- Upright at the end of a lifting arm; it carries a turning table. 20 a year.
- Datum: the post's axis, x toward the machine, z from the wrist pin, which lies at x = 46.
- Wrist: a 34 mm wide block bolts on at the plane x = −4, with M8 threads at z 12 and 29. The arm's end, 50 mm wide, swings ±35° round the pin. Its hard core has a 17 mm radius and must stay 25 mm off for fingers.
- Table spindle: Ø25 journal from z 56 up, under a Ø65 cup at z 128.5. Two bushes, Ø28 outside; the upper has a Ø35 flange. A screw with a Ø16 head and a Ø20 washer ties it from below.
- Stop pin in the cup: Ø5, radius 26, ±90°.
- Lock lever M8 in front at z 72; drag screw M6 behind at z 106.
- Electronics box in front: M4 at y ±5, z 42, and a cable whose plug needs an 8 mm hole.
- Load: 210 N down, with 30 N m of tipping.

The bores for the table set the accuracy, so the post is turned from 6061: Ø65 like the cup above it, and 138 mm long. One bore takes both bushes, so they lie in line. A Ø21 well from below gives room for the tie screw and its washer.

The rest is milled. From behind, a notch 52 mm wide and up to z = 38 takes the wrist block and lets the arm's end swing, with 1 mm a side. Its back is 50 mm from the pin, so the core's 17 mm radius stays 33 mm off it.

A flat in front, 31 mm from the axis, seats the electronics. Two M8 screws start there, sunk by 11 mm so that the electronics cover them; 9.5 mm of metal remain between their heads and the well. In the top face an arc slot, 5.2 mm wide and 6 mm deep, stops the table's pin at each end.

The model, in FreeCAD:

```python
"""Post."""

import math
import FreeCAD as App
import Part
from FreeCAD import Vector

TABLE_SWIVEL = 90
POST_X = -46  # from the wrist pin
KNUCKLE_BACK = -50
KNUCKLE_TOP = 38
KNUCKLE_SCREW_Z = (12, 29)
POST_D, POST_Z, POST_TOP, POST_BORE_Z, POST_FLAT, POST_NOTCH = 65, -10, 128, 55, 31, 52
JOURNAL_D = 25
JOURNAL_Z = 56
DRAG_Z = 106
CLAMP_Z = 72
STOP_R = 26
LOWER_BUSH = (JOURNAL_D, 28, 12)
TIE_D = 10
TIE_L = 10
TIE_WASHER = (10.5, 20, 2)
TIE_PLAY = 0.2
AMP_BOX = (55, 32, 96)
SENSOR_WAY, SENSOR_HOLE = (9, -3.5), 8  # the cable's hole through the post passes its plug
FRONT = Vector(-1, 0, 0)
REAR = Vector(1, 0, 0)
PITCH = {3: 0.5, 4: 0.7, 5: 0.8, 6: 1, 8: 1.25, 10: 1.5, 12: 1.5, 16: 1.5}
TAP_DRILL = {3: 2.5, 4: 3.3, 5: 4.2, 6: 5, 8: 6.8, 10: 8.5, 12: 10.5, 16: 14.5}
CLEAR = {3: 3.4, 4: 4.5, 5: 5.5, 6: 6.6, 8: 9, 10: 11}
POINT = math.tan(math.radians(31))  # a 118 degree drill point, as depth for radius
TIGHT = 0.025  # by how much a seat is smaller than the bearing that is pressed into it


def bore(at, out, d, depth):
    """The room of a straight hole that opens towards out."""
    return Part.makeCylinder(d / 2, depth, Vector(*at), out * -1)


def blind_tap(at, out, d, depth):
    """The room of a blind tapped hole, with its pilot and drill point."""
    drill, deep = TAP_DRILL[d], depth + 3 * PITCH[d]
    point = Part.makeCone(drill / 2, 0, POINT * drill / 2, Vector(*at) - out * deep, out * -1)
    return [bore(at, out, d, depth), bore(at, out, drill, deep), point]


def outline(profile):
    """Points round a turned section that is given as (diameter, z) or (diameter, z, chamfer)."""
    corners, points = [Vector(p[0] / 2, 0, p[1]) for p in profile], []
    for k, (p, corner) in enumerate(zip(profile, corners)):
        beside = (corners[k - 1], corners[(k + 1) % len(corners)])
        points += [corner + (q - corner).normalize() * p[2] for q in beside] if len(p) > 2 else [corner]
    return points


def half_section(profile):
    points = outline(profile)
    return Part.Face(Part.makePolygon(points + [points[0]]))


BUSH_SEAT, TIE_Z, TIE_WELL = LOWER_BUSH[1] - TIGHT, JOURNAL_Z - TIE_L + TIE_WASHER[2] + TIE_PLAY, TIE_WASHER[1] + 1
POST_PROFILE = [(TIE_WELL, POST_Z), (POST_D, POST_Z, 1), (POST_D, POST_TOP, 0.5), (36, POST_TOP), (36, POST_TOP - 1), (BUSH_SEAT, POST_TOP - 1, 0.5), (BUSH_SEAT, POST_BORE_Z),
                (CLEAR[TIE_D], POST_BORE_Z), (CLEAR[TIE_D], TIE_Z), (TIE_WELL, TIE_Z)]
AMP_SCREW_AT = [(y, 42) for y in (-5, 5)]
THROUGH = POST_FLAT + KNUCKLE_BACK - POST_X

POST_HOLES = []
for z in KNUCKLE_SCREW_Z:
    POST_HOLES += [bore((-POST_FLAT, 0, z), FRONT, CLEAR[8], THROUGH), bore((-POST_FLAT, 0, z), FRONT, 14, 11)]
for y, z in AMP_SCREW_AT:
    POST_HOLES += blind_tap((-POST_FLAT, y, z), FRONT, 4, 8)
POST_HOLES += [
    bore((-POST_FLAT, *SENSOR_WAY), FRONT, SENSOR_HOLE, THROUGH),
    bore((-POST_FLAT, 0, CLAMP_Z), FRONT, 8, POST_FLAT - 12),
    bore((POST_D / 2 + 1, 0, DRAG_Z), REAR, 6, POST_D / 2 + 1 - 12),
]
POST_FLAT_TOP, STOP_SLOT = POST_Z + AMP_BOX[2] - 4, (5.2, 6)

post = half_section(POST_PROFILE).revolve(Vector(0, 0, 0), Vector(0, 0, 1), 360)

# the knuckle sits and the nose swings here
notch = Part.makeBox(POST_D, POST_NOTCH, POST_D, Vector(KNUCKLE_BACK - POST_X, -POST_NOTCH / 2, KNUCKLE_TOP - POST_D))
notch = notch.makeFillet(7.5, [e for e in notch.Edges if e.BoundBox.ZLength > 1])
post = post.cut(notch)

flat = Part.makeBox(10, POST_D, 2 * POST_D, Vector(-POST_FLAT - 10, -POST_D / 2, POST_FLAT_TOP - 2 * POST_D))
post = post.cut(flat)

# the table's stop pin runs here
swing = math.radians(TABLE_SWIVEL - 0.2)
c, s = math.cos(swing), math.sin(swing)
half = STOP_SLOT[0] / 2
inner, outer = STOP_R - half, STOP_R + half
tip_x, tip_y = STOP_R * c - half * s, STOP_R * s + half * c
slot = Part.Wire([
    Part.Arc(Vector(outer * c, -outer * s, POST_TOP), Vector(outer, 0, POST_TOP), Vector(outer * c, outer * s, POST_TOP)).toShape(),
    Part.Arc(Vector(outer * c, outer * s, POST_TOP), Vector(tip_x, tip_y, POST_TOP), Vector(inner * c, inner * s, POST_TOP)).toShape(),
    Part.Arc(Vector(inner * c, inner * s, POST_TOP), Vector(inner, 0, POST_TOP), Vector(inner * c, -inner * s, POST_TOP)).toShape(),
    Part.Arc(Vector(inner * c, -inner * s, POST_TOP), Vector(tip_x, -tip_y, POST_TOP), Vector(outer * c, -outer * s, POST_TOP)).toShape(),
])
post = post.cut(Part.Face(slot).extrude(Vector(0, 0, -STOP_SLOT[1])))

for hole in POST_HOLES:
    post = post.cut(hole)

result = post.removeSplitter()
Part.show(result)
```
